Between the inner rings of two bearings on a wheel shaft we need a distance piece. A locknut clamps the whole stack with about 20 kN.

Measure from the face of the smaller bearing:
- Smaller bearing at 0: its inner ring has a flat face from 47.2 to 54 mm diameter.
- Larger bearing at 116 mm: its inner ring has a flat face from 52.2 to 62 mm.
- Shaft: 45.02 mm for the first 10 mm, thinner in the middle, and 50.02 mm for the last 4 mm.

The piece turns with the shaft at up to 40 rpm and must touch neither outer rings nor seals. It goes on from the smaller end of the shaft. The space is dry unless a seal leaks salt water. Shaft and inner rings are stainless steel. 400 a year.

The length is fixed at 116 mm, and the two faces have to be square and parallel, so this is a turned sleeve. Aluminium 6061-T6 is strong enough and light. Anodising only slows corrosion if a seal leaks: against stainless steel, salt water pits the aluminium wherever the film is broken. After a leak, take the sleeve out, and renew it if it is pitted.

Each end matches its own bearing. At the small end a 53 mm nose stays inside the 54 mm edge of the inner ring. It then widens to 58 mm, which suits the larger ring.

The smallest contact is at the nose, from 47.2 to 53 mm: 456 mm², so 20 kN press with 44 MPa. The body's 655 mm² see 31 MPa.

Inside, 45.3 mm over the first 8 mm and 50.3 mm from 11 mm on centre the sleeve on the shaft's two diameters with about 0.14 mm of play a side. It slides on by hand and does not hang off centre. A small chamfer at the larger mouth helps it over the 50 mm seat.

CAD program (build123d, mm):

```python
"""Bearing spacer."""

from build123d import *

BEARING_BORE = 50
BEARING_W = 20
FLOAT_BORE = 45
FLOAT_W = 16
BEARING_SPAN = 134  # between the middles of the two bearings
LEAD = 1


def rounded(points):
    """A flat face through (x, y, corner radius) points."""
    with BuildSketch() as s:
        Polygon(*[p[:2] for p in points], align=None)
        for x, y, r in points:
            if r > 0:
                fillet(s.vertices().sort_by_distance((x, y, 0))[0], r)
    face = s.sketch.face()
    return face if face.normal_at().Z > 0 else -face


def turned(*points):
    """A solid of revolution about Z through (diameter, z) points."""
    with BuildPart() as p:
        with BuildSketch(Plane.XZ):
            add(rounded([(d / 2, z, 0) for d, z in points]))
        revolve(axis=Axis.Z)
    return p.part


SPACER_L, SPACER_D, SPACER_NOSE = BEARING_SPAN - (BEARING_W + FLOAT_W) / 2, 58, 53  # the nose bears on the smaller bearing's inner ring
SPACER_OUTSIDE = [(SPACER_NOSE, 0), (SPACER_NOSE, 2), (SPACER_D, 5), (SPACER_D, SPACER_L)]
SPACER_INSIDE = [(BEARING_BORE + 0.3 + LEAD, SPACER_L), (BEARING_BORE + 0.3, SPACER_L - LEAD / 2), (BEARING_BORE + 0.3, 11), (FLOAT_BORE + 0.3, 8), (FLOAT_BORE + 0.3, 0)]

result = turned(*SPACER_OUTSIDE, *SPACER_INSIDE)
```
